Design the target that tells a robot's axes where home and the end of travel are. Inductive switches, 12 mm in diameter with 4 mm range, pass it at a gap of 2.5 mm.

The same part serves five places. Each offers a flat face with two M5 threads, 22 mm apart along the travel. On one axis the switch looks straight down on the part. On the others it looks at its side, with the switch's centre 11 or 17 mm above the mounting face. Once tripped, a switch must stay on for 42 mm of further travel.

Nothing may touch a passing switch. On the tightest axis a bracket moves by 25 mm above the mounting face. There is no load beyond vibration; the air is dusty. Quantity: 2,000 a year.

Inductive switches read mild steel at full range, so I use S235, milled from bar, tumbled and zinc plated.

The length is 50 mm: 42 mm of travel with some to spare. The 15 mm width covers the 12 mm switch face when it looks down from above. At 20 mm high the block fully covers the switch whose centre is 11 mm up. It covers only the lower 9 mm of the one at 17 mm, so that gap should be tried with the switch in place.

Two 5.5 mm holes take the M5 screws. Their counterbores are 5.5 mm deep and the heads 5 mm high, so nothing stands above the top face where a switch passes.

The model, in CadQuery:

```python
"""Sensor dog."""

import cadquery as cq

CLEARANCE = {3: 3.4, 4: 4.5, 5: 5.5, 6: 6.6, 8: 9, 10: 11, 12: 13.5, 16: 18}
COUNTERBORE = {5: 9.5, 6: 11, 8: 16, 10: 20}
SUNK = 5.5
DOG_L, DOG_W, DOG_H, DOG_SCREWS = 50, 15, 20, (-11, 11)

result = (
    cq.Workplane("XY")
    .box(DOG_L, DOG_W, DOG_H, centered=(True, True, False))
    .faces(">Z")
    .workplane()
    .pushPoints([(x, 0) for x in DOG_SCREWS])
    .cboreHole(CLEARANCE[5], COUNTERBORE[5], SUNK)  # the switches pass over the heads
)
```
